Please design the short tube that carries a spray nozzle below a drone's arm and leads its hose in. Heights run down from the tube's upper end.

A rubber holder with a 15.2 mm bore, made to grip a 16 mm tube, covers the first 30 mm. At 98 mm the tube's end rests in the nozzle's collar, which is 16.06 mm inside and 10 mm deep. Two 4 mm studs in that collar, opposite each other and square to the arm, snap in 5 mm above the end.

The nozzle's inlet points up inside the tube. Its 8 mm hose rises on the axis to 59 mm, then bends toward the drone's centre at 30 mm radius until it leans 44 degrees. It must not rub or kink. Expect knocks from branches, and pesticide on every surface. We need 6,000 a year and want it light.

Both neighbours want a round 16 mm outside, so this is drawn tube, sawn to 98 mm. In 6061-T6 with a 1 mm wall it weighs about 12 g. Black anodising guards it against the spray.

The hose needs a way out through one wall. Leaning at some 43 degrees, an 8 mm hose takes about 12 mm of height there. The slot is 10 mm wide and 25 mm long, from 30 to 55 mm below the upper end. That leaves 1 mm at each side and room to thread the hose in. It starts where the rubber ends, so the holder grips a full ring.

The slot has round ends, which leave no sharp corners where a knock bends the tube. The opposite wall stays whole.

Two 4 mm holes, drilled through both walls in one pass 5 mm from the lower end, take the nozzle's studs. The nozzle therefore snaps on without screws.

The model, in CadQuery:

```python
"""Drop tube. Along z from its lower end; the hose enters through the slot."""

import cadquery as cq

DROP_D = 16
DROP_WALL = 1
DROP_TOP = -54
DROP_END = -152
DROP_CATCH_Z, DROP_CATCH_D = 5, 4
DROP_SLOT, DROP_SLOT_W = (-104, -89), 10

catch_holes = (
    cq.Workplane("XZ", origin=(0, 0, DROP_CATCH_Z))
    .circle(DROP_CATCH_D / 2)
    .extrude(DROP_D, both=True)
)

slot = (
    cq.Workplane("YZ", origin=(0, 0, sum(DROP_SLOT) / 2 - DROP_END))
    .slot2D(DROP_SLOT[1] - DROP_SLOT[0] + DROP_SLOT_W, DROP_SLOT_W, 90)
    .extrude(-DROP_D)
)

result = (
    cq.Workplane("XY")
    .circle(DROP_D / 2)
    .circle(DROP_D / 2 - DROP_WALL)
    .extrude(DROP_TOP - DROP_END)
    .cut(catch_holes)
    .cut(slot)
)
```
